Each tool of a small robot carries this plate; 1,000 a year, 6 mm thick at most. Datum: coupling face centre. Tool side: 14 mm spigot; four M3 at 45° and two 3 mm dowels at y ±10, on a 20 mm circle. M5 air passages: (±10, ±15.4). At x ±10 stand two locking posts with spigots of 5 and 4.8 mm, 1.3 mm long. M3 screws with heads 5.5 by 2 mm hold them from behind; 1.5 by 2 mm key pins sit at x ±12.8. The wrist half has a ridge up to 7.4 mm wide and 1.3 mm high, from y −18.7 to 13.8, or to 14.3 at the 0.5 mm blend of its foot. Contact blocks seat 1.5 mm below the face, with M2 screws at (±17.4, ±8.7); their tails, 12.6 mm wide, reach 3.5 mm deeper, and a 2 mm cable must leave the cup in each tail under a wide tool. A stand's fork needs 2 mm slots, 42 mm across the floors. Each post pulls with 155 N and takes 172 N sideways.

The post's fixing sets the thickness: 1.4 mm for its spigot, 1.7 mm of web and 2.1 mm for the screw's head make 5.2 mm. The heads then lie below the tool's face.

7075-T6 gives thin webs that bear the screws, at low weight. The plate is milled from both faces and anodised, and the two post seats are cut in the coupling face, the side that the posts must stand square to.

The pocket for the ridge is 8.8 mm wide and runs from y −19.8 to 14.2. Turned end for end, the ridge would meet its short end, so the plate seats one way only. The 0.2 mm chamfer round the pocket, which reaches y 14.4, clears the blend at the ridge's foot.

The key pins' holes are blind, 2.4 mm deep for a 2 mm pin, so that the post screws never bear on a pin. The cable ways are 2.5 mm wide and 2.2 mm deep in the tool side, and flare at the rim. At 45 mm diameter, the fork catches 1.5 mm on each side.

CAD program (build123d, mm):

```python
"""Adapter body."""

from math import cos, radians, sin, tan
from build123d import *

PLATE_D = 45
PLATE_R = PLATE_D / 2
EDGE = 0.2
CORNER_R = 0.35
BOLT_R = 10
BOLTS = [(BOLT_R * cos(radians(a)), BOLT_R * sin(radians(a))) for a in (45, 135, 225, 315)]
POSTS = [(BOLT_R, 0), (-BOLT_R, 0)]
CENTRE = [(0, 0)]
SIDES = (0, 180)
M2, M3, M5 = 2, 3, 5
M3_CLEAR = 3.2
PORT_X, PORT_Y = 10, 15.4  # four M5 air passages
PORTS = [(PORT_X, PORT_Y), (-PORT_X, PORT_Y), (-PORT_X, -PORT_Y), (PORT_X, -PORT_Y)]
MARK_ANGLES, MARK_R, MARK_DEPTH = (45, 140, 220, 315), 2.1, 0.6  # rim grooves, in line when coupled
BAY_X, BAY_W, BAY_R, BAY_FLARE = 14.1, 23.9, 3.3, 20  # seat of a contact block
NOTCH_X, NOTCH_W, NOTCH_R = 14.3, 13.8, 2.2  # way for the block's tail
GAP_L = 14  # bay and notch run out past the rim
BLOCK_T = 2.6
BLOCK_SCREW_X, BLOCK_SCREW_Y = 17.4, 8.7
BLOCK_SCREWS = [(BLOCK_SCREW_X, BLOCK_SCREW_Y), (BLOCK_SCREW_X, -BLOCK_SCREW_Y)]
BLOCK_TAPS = BLOCK_SCREWS + [(-x, -y) for x, y in BLOCK_SCREWS]
BLOCK_GAP = 0.3  # between the blocks of a coupled pair, so that the metal faces meet first
CABLE_WAY = [(17, -2.9), (14.1, -7.6), (15.4, -17.6)]  # out of the block's cup, and under the tool's plate to the rim
CABLE_MOUTH = [(14.9, -13.7), (18.4, -16)]  # flares the way through the rim groove, so that the cable bends round a blunt lip
CABLE_WAY_W = 2.5
CABLE_WAY_DEPTH = 2.2
HEAD_BAY = 4
DOWEL_D = 3
BLEND = 0.5
ADAPTER_T, CENTRE_D = 5.2, 14
ADAPTER_BAY = 2 * BLOCK_T + BLOCK_GAP - HEAD_BAY
POCKET_W, POCKET_FROM, POCKET_TO, POCKET_R, POCKET_DEPTH = 8.8, -19.8, 14.2, 3.2, 2.9  # takes the ridge one way only
DOWELS = [(0, BOLT_R), (0, -BOLT_R)]
RACK_Y, RACK_W = 21, 2  # slots for the fork of the tool stand
HEAD_ROOM_D, HEAD_ROOM_DEPTH = 7.5, 2.1  # for the post screws; breaks into the centre bore
SPIGOT_SEAT_DEPTH = 1.4
SPIGOT_SEAT_D, CODING_SEAT_D = 5, 4.8
KEY_HOLE = 1.55
KEY_AT = 2.8
KEY_DEPTH = 2.4
KEYS = [(BOLT_R + KEY_AT, 0), (-BOLT_R - KEY_AT, 0)]
DOWN = (Align.CENTER, Align.CENTER, Align.MAX)


def level(z):
    return Plane.XY.offset(z)


def sharp_corners(sketch):
    """The vertices at which an outline has a kink."""
    corners = []
    for vertex in sketch.vertices():
        a, b = (e.tangent_at(vertex.center()) for e in sketch.edges() if e.distance_to(vertex) < 1e-5)
        if abs(a.dot(b)) < 0.999:
            corners.append(vertex)
    return corners


def gap_outline(x, width, radius, flare=0):
    """A gap in the rim, open toward +x, whose ends may flare."""
    y = width / 2 - radius + radius * tan(radians(45 - flare / 2))
    mouth = y + GAP_L * tan(radians(flare))
    with BuildSketch() as outline:
        Polygon((x, -y), (x + GAP_L, -mouth), (x + GAP_L, mouth), (x, y), align=None)
        fillet(outline.vertices().group_by(Axis.X)[0], radius)
    return outline.sketch


def bay_outline():
    return gap_outline(BAY_X, BAY_W, BAY_R, BAY_FLARE)


def notch_outline():
    return gap_outline(NOTCH_X, NOTCH_W, NOTCH_R)


def rim_outline():
    with BuildSketch() as outline:
        Circle(PLATE_R)
        for angle in MARK_ANGLES:
            with PolarLocations(PLATE_R + MARK_R - MARK_DEPTH, 1, angle):
                Circle(MARK_R, mode=Mode.SUBTRACT)
        fillet(sharp_corners(outline.sketch), CORNER_R)
    return outline.sketch


def face_outline():
    """The coupling face: the rim, less a bay on each side."""
    rim, bay = rim_outline(), bay_outline()
    with BuildSketch() as outline:
        add(rim)
        with PolarLocations(0, 2):
            add(bay, mode=Mode.SUBTRACT)
        fillet(sharp_corners(outline.sketch), CORNER_R)
    return outline.sketch


def cable_way_outline(way):
    with BuildSketch() as outline:
        for a, b in zip(way, way[1:]):
            SlotCenterPoint((Vector(a) + Vector(b)) / 2, b, CABLE_WAY_W)
    return outline.sketch


def pocket_outline():
    with BuildSketch() as outline:
        with Locations((0, POCKET_FROM)):
            RectangleRounded(POCKET_W, POCKET_TO - POCKET_FROM, POCKET_R, align=(Align.CENTER, Align.MIN))
    return outline.sketch


def sink(plane, places, d, depth, lead=EDGE):
    """Cuts flat holes with chamfered mouths into the piece that is being built."""
    with Locations(plane), Locations(*places):
        Cylinder(d / 2, depth, align=DOWN, mode=Mode.SUBTRACT)
        if lead:
            Cone(d / 2, d / 2 + lead, lead, align=DOWN, mode=Mode.SUBTRACT)


def behind(depth):
    """A plane that looks out of the back of a half; x as in front, y turned round."""
    return Plane((0, 0, -depth), x_dir=(1, 0, 0), z_dir=(0, 0, -1))


def plate(thickness, bay_depth):
    """The blank: the rim, the seats of the contact blocks, the ways for their tails and their M2 holes."""
    with BuildPart() as blank:
        extrude(face_outline(), -bay_depth)
        extrude(level(-bay_depth) * rim_outline(), bay_depth - thickness)
        faces = blank.faces().sort_by(Axis.Z)
        chamfer(faces[0].edges() + faces[-1].edges(), EDGE)
        for side in SIDES:
            extrude(Rot(0, 0, side) * notch_outline(), -thickness, mode=Mode.SUBTRACT)
        sink(level(-bay_depth), BLOCK_TAPS, M2, thickness)
    return blank.part


blank = plate(ADAPTER_T, ADAPTER_BAY)
with BuildPart() as body:
    add(blank)
    extrude(pocket_outline(), -POCKET_DEPTH, mode=Mode.SUBTRACT)
    pocket_edges = body.edges(Select.LAST).group_by(Axis.Z)
    fillet(pocket_edges[0], BLEND)
    chamfer(body.faces().sort_by(Axis.Z)[-1].inner_wires()[0].edges(), EDGE)
    # Tool flange: centre bore, four M3 and two 3 H7 dowel holes on a 20 mm circle
    sink(behind(ADAPTER_T), CENTRE, CENTRE_D, ADAPTER_T)
    sink(behind(ADAPTER_T), DOWELS, DOWEL_D, ADAPTER_T)
    for side in (Plane.XY, behind(ADAPTER_T)):
        sink(side, BOLTS, M3, ADAPTER_T, EDGE / 2)
        sink(side, PORTS, M5, ADAPTER_T, EDGE / 2)
    # Seats, key pins and screws of the posts
    for at, seat in zip(POSTS, (SPIGOT_SEAT_D, CODING_SEAT_D)):
        sink(Plane.XY, [at], seat, SPIGOT_SEAT_DEPTH, 0)
    sink(Plane.XY, POSTS, M3_CLEAR, ADAPTER_T, 0)
    sink(Plane.XY, KEYS, KEY_HOLE, KEY_DEPTH, 0)
    sink(behind(ADAPTER_T), POSTS, HEAD_ROOM_D, HEAD_ROOM_DEPTH, 0)
    # Stand slots
    with BuildSketch(level(-ADAPTER_T / 2)), PolarLocations(RACK_Y, 2, 90):
        Rectangle(PLATE_R, PLATE_R, align=(Align.MIN, Align.CENTER))
    extrude(amount=RACK_W / 2, both=True, mode=Mode.SUBTRACT)
    # Cable ways in the tool side
    for side in (1, -1):
        for way in (CABLE_WAY, CABLE_MOUTH):
            extrude(level(-ADAPTER_T) * cable_way_outline([(side * x, y) for x, y in way]), CABLE_WAY_DEPTH, mode=Mode.SUBTRACT)

result = body.part
```
